Please design the seal between the arm base's tray and its cover. Electronics lie inside, and the joint must keep out dust and splashed water to IP54.

The tray's rim is a flat rectangle, 134 mm along the vehicle and 138 mm across, with 4 mm outer corner radii. The wall under it is at least 3 mm wide all round. The cover is printed nylon with a 2.5 mm flange, and may be some tenths of a millimetre out of flat. Four screws, all inside the rim's inner edge, hold it down through steel sleeves, which fix the gap at 1.0 mm. They stand up to 112 mm apart, so the seal must not push the cover up between them. The yearly need is 150.

A thin nylon flange held at four distant points can't press a hard gasket evenly. Closed-cell foam closes the joint with little force and follows a flange that is out of flat.

It is 1.5 mm thick when free. The sleeves stop the cover at 1.0 mm, so the foam is squeezed by a third, and it still touches where the flange bows up by a few tenths.

The shape is a plain frame, 134 × 138 mm outside, die cut from sheet. Its band is 3 mm wide, the least width of the wall below, so it is supported everywhere and doesn't hang into the tray. The corners are 4 mm outside and 2 mm inside, which makes the band slightly wider there than along the sides. The screws pass inside the frame, so it needs no holes.

The part in build123d (millimetres):

```python
"""Cover gasket. Closed-cell foam on the tray's rim"""

from build123d import *

FOAM_T = 1.5
TRAY_X = (-106, 28)
TRAY_Y = (-71, 67)
TRAY_WALL = 3


def outline(points, plane=Plane.XY, radius=0):
    """A closed outline; a point's third number, or else radius, rounds that corner."""
    with BuildSketch(plane) as sketch:
        Polygon(*[p[:2] for p in points], align=None)
        for x, y, r in [(*p, radius)[:3] for p in points]:
            if r:
                fillet(sketch.vertices().sort_by_distance((x, y, 0))[0], r)
    return sketch.sketch


def panel(xs, ys, plane=Plane.XY, radius=0):
    return outline([(xs[0], ys[0]), (xs[1], ys[0]), (xs[1], ys[1]), (xs[0], ys[1])], plane, radius)


with BuildPart() as frame:
    with BuildSketch():
        add(panel(TRAY_X, TRAY_Y, radius=4))
        add(panel(*[(a + TRAY_WALL, b - TRAY_WALL) for a, b in (TRAY_X, TRAY_Y)], radius=2), mode=Mode.SUBTRACT)
    extrude(amount=FOAM_T)

result = frame.part
```
